Please design the underside of a drone's centre wing: 974 mm span, 400 mm constant chord. Datum is mid-span at the leading edge.

The section is flat below. It curves up to a seam 13.9 mm high at the nose, and meets the upper skin 1.3 mm high at the trailing edge. Foam cores and ribs support it inside.

What passes through:
- M6 bolts at ±100 and ±456, each at 75 and 245 aft, clamping ribs to pod and booms; 5 mm pegs at ±100, 125 aft.
- Two 110 by 100 mm service plates, centred ±368, 189 aft.
- Sixteen leads up to 4.2 mm thick, within ±71, at 212 aft.
- Motor leads into each boom, from 437 to 463 out and 133 to 187 aft.

It carries wing twist in shear. Sun, rain, -25 to +45 °C. Sixty a year; the section may still change.

A shallow tray nearly a metre long, whose shape may change, suits formed sheet. I use ASA for its resistance to sunlight, drawn into a hollow tool so that the air side is the accurate one. The flat floor and upturned nose leave the tool freely.

The wall is 1.0 mm. Alone it would buckle, but the bonded foam holds it flat, and more thickness would only add weight over 0.39 m².

The router then cuts all the openings with the skin lying flat. Eight bolt holes and two peg holes are all 6.6 mm; the pegs are located elsewhere, not by the skin. The plates get windows of 111 by 101 mm, 0.5 mm clear all round. One slot of 148 by 22 mm passes the sixteen leads, and a 26 by 55 mm slot over each boom passes the motor leads. Rounded corners keep cracks from starting.

The edges stop 0.09 mm short of the seam plane, half of the epoxy line to the upper skin.

The model, in build123d:

```python
"""Centre lower skin.

x runs along the span from the middle, y aft and z up from the flat underside; y = 0 lies 141 mm behind the leading edge."""

from math import radians, sqrt, tan
from build123d import *

BOND = 0.18  # epoxy line between a frame and a skin, and between two skins
PLY = 4
CLEAR = {2: 2.4, 2.2: 2.6, 2.5: 2.9, 3: 3.4, 4: 4.5, 5: 5.5, 6: 6.6}  # clearance holes
WING_LE = -141
ROOT_CHORD = 400
CENTRE_HALF = 487
PANEL_SPAN = 930
TIP_LE = -110
TIP_CHORD = 285
STATIONS = (0, 0.5, 1.25, 2.5, 5, 10, 15, 20, 30, 40, 50, 60, 70, 80, 90, 100)
UPPER = (0, 1.2, 1.95, 2.9, 4.3, 6.1, 7.3, 8.1, 8.8, 8.85, 8.35, 7.4, 6.0, 4.3, 2.3, 0)  # over the chord line
LOWER = (1, 0.68, 0.52, 0.37, 0.2, 0.04, 0)  # share of the nose's height
INCIDENCE, TRAILING = 1.8, 2.6
SKIN = 1.0
SKIN_END = 900  # the tip rib begins here
BOLT_X = 100
BOLT_Y = (-66, 104)
WING_PEG_Y = -16
PANEL_RIB_X = (3, 170, 340, 538, 730)
WIRE_Y, WIRE_NOTCH, WIRE_SLOT_X = 19, (55, 14), (-19, 7)  # way of the leads under the hard ribs and down into the booms
ROOT_SLOT_Y = 71
ROOT_SLOT = (148, 22)
ESC_AT = (368, 48)
ESC_PLATE = (110, 100, 1.5)
AILERON_CHORD = 75
AILERON_R = 10
COVE = 7
AILERON_X = (PANEL_RIB_X[3] + PLY / 2, SKIN_END)
AILERON_HORN_X = 605
LINK = 64
COVER_AT = (18, -8)
COVER = (60, 58)
BOOM_X = 456
X, Y, Z = Vector(1, 0, 0), Vector(0, 1, 0), Vector(0, 0, 1)
CUT = Mode.SUBTRACT


def about(size, middle=0.0):
    return middle - size / 2, middle + size / 2


def at(point, z_dir=Z, x_dir=None):
    return Location(Plane(origin=point, x_dir=x_dir, z_dir=z_dir))


def foil_curve(points, first, last, inset):
    """An aerofoil's contour from the nose aft, in a sketch's plane; first and last are its end directions."""
    steps = [sqrt(s) for s in STATIONS[:len(points)]]
    points = [Vector(p) for p in points]
    turn = Z if first.Y > 0 else -Z
    for _ in range(2 if inset else 1):
        speed = [(points[1] - points[0]).length / steps[1], (points[-1] - points[-2]).length / (steps[-1] - steps[-2])]
        curve = Edge.make_spline(points, [first.normalized() * speed[0] * 0.95, last.normalized() * speed[1] * 1.05], parameters=steps, scale=False)
        points = [p + curve.tangent_at(p).cross(turn) * inset for p in points]
    return curve


def chain(curve, *points):
    """A curve and the straight edges that carry on from its end."""
    corners = [curve @ 1, *points]
    return [curve, *(Edge.make_line(a, b) for a, b in zip(corners, corners[1:]))]


def wing_chord(x):
    """Leading edge and chord at x on an outer panel; the centre wing is as x = 0."""
    return WING_LE + (TIP_LE - WING_LE) * x / PANEL_SPAN, ROOT_CHORD + (TIP_CHORD - ROOT_CHORD) * x / PANEL_SPAN


def wing_half(x, upper, inset=0.0, count=len(STATIONS)):
    """Edges of the wing's upper or lower contour at x, from the chord line at the nose to the tail."""
    le, chord = wing_chord(x)
    slope = tan(radians(INCIDENCE))
    nose, normal = TRAILING / 2 + chord * slope, Vector(slope, 1)
    tail = Vector(le + chord - inset, TRAILING / 2 + inset * slope)
    if upper:
        points = [(le + chord * s / 100, nose + chord * (h - s * slope) / 100 + TRAILING * s / 200) for s, h in zip(STATIONS, UPPER)]
        points[-1] = (le + chord + slope * TRAILING / 2, TRAILING)
        curve = foil_curve(points[:count], normal, Vector(1, -0.26 if count == len(STATIONS) else -0.24), inset)
        return chain(curve, tail) if count == len(STATIONS) else [curve]
    curve = foil_curve([(le + chord * s / 100, nose * h) for s, h in zip(STATIONS, LOWER)], -normal, X, inset)
    return chain(curve, tail - normal * (tail.Y - inset), tail) if count == len(STATIONS) else [curve]


def skin_section(x, upper):
    outer, inner = wing_half(x, upper), wing_half(x, upper, SKIN)
    return Wire([*outer, Edge.make_line(outer[-1] @ 1, inner[-1] @ 1), *inner, Edge.make_line(inner[0] @ 0, outer[0] @ 0)])


def chord_plane(tapered):
    """The plane in which upper and lower skin meet."""
    slope = tan(radians(INCIDENCE))
    sweep = (sum(wing_chord(0)) - sum(wing_chord(PANEL_SPAN))) / PANEL_SPAN * tapered
    return Plane((0, 0, TRAILING / 2 + sum(wing_chord(0)) * slope), (1, 0, -sweep * slope), (sweep * slope, slope, 1))


WING_PEG_POINTS = [(way * BOLT_X, WING_PEG_Y) for way in (1, -1)]
ESC_WINDOW = (ESC_PLATE[0] + 1, ESC_PLATE[1] + 1, 5.5)


def cover_outline(play=0.0):
    with BuildSketch() as edge:
        with Locations(COVER_AT):
            RectangleRounded(COVER[0] + 2 * play, COVER[1] + 2 * play, 4 + play)
    return edge.sketch


AILERON_WAY = Vector(PANEL_SPAN, sum(wing_chord(PANEL_SPAN)) - sum(wing_chord(0))).normalized()


def aileron_hinge(x):
    return Vector(x, sum(wing_chord(x)) - AILERON_CHORD, AILERON_R)


AILERON_HORN = at(aileron_hinge(AILERON_HORN_X), Z, AILERON_WAY)
AILERON_SERVO = AILERON_HORN * Pos(0, -LINK, 0)


def aileron_bay(start=AILERON_X[0], end=SKIN_END + 70):
    """Plan of the cut-out for the aileron."""
    front = [aileron_hinge(x) - Vector(0, COVE, AILERON_R) for x in (start, end)]
    with BuildSketch() as bay:
        Polygon(*front, front[1] + Y * 100, front[0] + Y * 100, align=None)
        fillet(bay.vertices().group_by(Axis.X)[0].sort_by(Axis.Y)[0], 3.2)
    return bay.sketch


def skin_blank(start, end, upper, tapered):
    blank = Solid.make_loft([Plane.YZ.offset(x) * skin_section(x * tapered, upper) for x in (start, end)], True)
    return blank.split(chord_plane(tapered).offset(BOND / 2 if upper else -BOND / 2), Keep.TOP if upper else Keep.BOTTOM)


def lower_cuts(tapered):
    with BuildSketch() as cuts:
        if tapered:
            add(aileron_bay())
            add(Pos(0, 0, -AILERON_R) * AILERON_SERVO * Pos(-2 * COVER_AT[0], 0) * cover_outline(0.4))
        else:
            with Locations(ESC_AT, (-ESC_AT[0], ESC_AT[1])):
                RectangleRounded(*ESC_WINDOW)
            with Locations(*[(way * (BOOM_X + sum(WIRE_SLOT_X) / 2), WIRE_Y) for way in (1, -1)]):
                RectangleRounded(WIRE_SLOT_X[1] - WIRE_SLOT_X[0], WIRE_NOTCH[0], 3.2)
            with Locations((0, ROOT_SLOT_Y)):
                RectangleRounded(*ROOT_SLOT, 6)
    return cuts.sketch


SKIN_BOLT_POINTS = [*((way * x, y) for way in (1, -1) for x in (BOLT_X, BOOM_X) for y in BOLT_Y), *WING_PEG_POINTS]
tapered = False

with BuildPart() as skin:
    add(skin_blank(*((0, SKIN_END) if tapered else about(2 * CENTRE_HALF)), False, tapered))
    extrude(Plane.XY.offset(-1) * lower_cuts(tapered), 8, dir=Z, mode=CUT)
    if not tapered:
        with Locations(*SKIN_BOLT_POINTS):
            Hole(CLEAR[6] / 2, 3)

result = skin.part
```
